In a micro servo's gear train this double gear turns freely on a 1.47 mm steel stem and links two gears on a parallel axis 6 mm away, both module 0.2 and 20 degrees. Heights run from the plastic rest under it, a ring 4.2 mm inside and 5.8 outside that is open toward the other axis: the driving pinion (11 teeth, shift +0.5) spans -0.3 to 1.1, the driven wheel (47 teeth, shift -0.5) spans 1.1 to 2.9, the output gear's underside is at 3.2 and must never press on it, and the case wall is 5.18 mm from the axis. At stall the tooth forces are 8 N from the pinion and 27 N on the wheel; it runs at about 1,100 rpm in grease, its play adds to the servo's free play, and 100,000 are needed yearly.

The 6 mm centres fix the teeth: 49 against the 11-tooth pinion and 13 against the 47-tooth wheel. The lower wheel is 10.04 mm across and clears the wall.

The pinion stands directly on the wheel, with no run-out for a cutter, so both are one metal injection moulding. The steel is 16MnCr5, case-hardened after the bore is sized.

The weak place is the pinion's rim: 2.28 mm at the tooth roots over a 1.5 mm bore leaves 0.39 mm. The bore can't shrink, because the stem sets it, so only a 0.05 mm broken edge at the bore's end is cut from this rim. The bore has 0.03 mm of play, enough to run and small enough to keep 0.44 mm deep teeth in mesh.

Faces follow the forces: 0.8 mm for the wheel's 8 N, while the pinion covers the full 1.8 mm face that takes 27 N. The gear is 3.05 mm long, which leaves 0.15 under the output gear.

The model, in CadQuery:

```python
"""Gear B."""

import math
import cadquery as cq

UPPER_SEAM = 19
FIT = 0.05
MOUTH = 0.15
THRUST_HIGH = 0.2
PRESSURE_ANGLE, TOOTH_DEPTH = math.radians(20), 2.2  # the depth in modules


class Gear:
    def __init__(self, module, teeth, shift, addendum, thinning):
        self.module = module
        self.teeth = teeth
        self.shift = shift
        self.addendum = addendum
        self.thinning = thinning

    @property
    def pitch_d(self):
        return self.module * self.teeth

    @property
    def tip_d(self):
        return self.module * (self.teeth + 2 * (self.addendum + self.shift))

    @property
    def root_d(self):
        return self.tip_d - 2 * TOOTH_DEPTH * self.module


PINION_FORM, WHEEL_FORM = (0.5, 0.9, 0), (-0.5, 1.1, 0.02)
FINE = 0.2
WHEEL_A = Gear(FINE, 49, *WHEEL_FORM)
WHEEL_B = WHEEL_A
PINION_B = Gear(FINE, 13, *PINION_FORM)
FACE_A = 0.7
FACE_B = 0.8
FACE_C = 1.8
GEAR_GAP = 0.3
B_FLOAT = 0.15
A_Z = UPPER_SEAM + THRUST_HIGH
B_Z = A_Z + FACE_A + GEAR_GAP
C_Z = B_Z + FACE_B + GEAR_GAP
OUT_Z = C_Z + FACE_C + GEAR_GAP
LONG_B = OUT_Z - B_Z - B_FLOAT
STEM_BORE = 1.5


def bore(d, long):
    """A through hole from z = 0 upward, with a lead-in below and a broken edge above."""
    r = d / 2
    return (
        cq.Workplane("XZ")
        .polyline([(0, 0), (r + MOUTH, 0), (r, MOUTH), (r, long - FIT), (r + FIT, long), (0, long)])
        .close()
        .revolve(360, (0, 0, 0), (0, 1, 0))
    )


def flank_angle(gear, radius):
    """Half the angle, in degrees, that a tooth takes up at this radius."""
    thick = gear.module * (math.pi / 2 + 2 * gear.shift * math.tan(PRESSURE_ANGLE)) - gear.thinning
    roll = math.acos(min(gear.pitch_d / 2 * math.cos(PRESSURE_ANGLE) / radius, 1))
    return math.degrees(thick / gear.pitch_d + math.tan(PRESSURE_ANGLE) - PRESSURE_ANGLE - math.tan(roll) + roll)


def polar(radius, angle):
    return radius * math.cos(math.radians(angle)), radius * math.sin(math.radians(angle))


def tooth_outline(gear):
    """All involute teeth of a gear, with fully rounded roots; the first stands on +x."""
    root, tip, step = gear.root_d / 2, gear.tip_d / 2, 360 / gear.teeth
    foot = max(root + gear.module / 2, gear.pitch_d / 2 * math.cos(PRESSURE_ANGLE))
    flank = [(r, flank_angle(gear, r)) for r in (foot + (tip - foot) * (k / 4) ** 2 for k in range(5))]
    foot_angle = flank[0][1]
    outline = cq.Workplane("XY").moveTo(*polar(foot, -foot_angle))
    for middle in (k * step for k in range(gear.teeth)):
        rise = [polar(r, middle - a) for r, a in flank]
        fall = [polar(r, middle + a) for r, a in reversed(flank)]
        outline = (
            outline.threePointArc(rise[1], rise[2])
            .threePointArc(rise[3], rise[4])
            .threePointArc(polar(tip, middle), fall[0])
            .threePointArc(fall[1], fall[2])
            .threePointArc(fall[3], fall[4])
            .threePointArc(polar(root, middle + step / 2), polar(foot, middle + step - foot_angle))
        )
    return outline.close()


wheel = tooth_outline(WHEEL_B).extrude(FACE_B)
pinion = tooth_outline(PINION_B).extrude(LONG_B)

result = wheel.union(pinion).cut(bore(STEM_BORE, LONG_B))
```
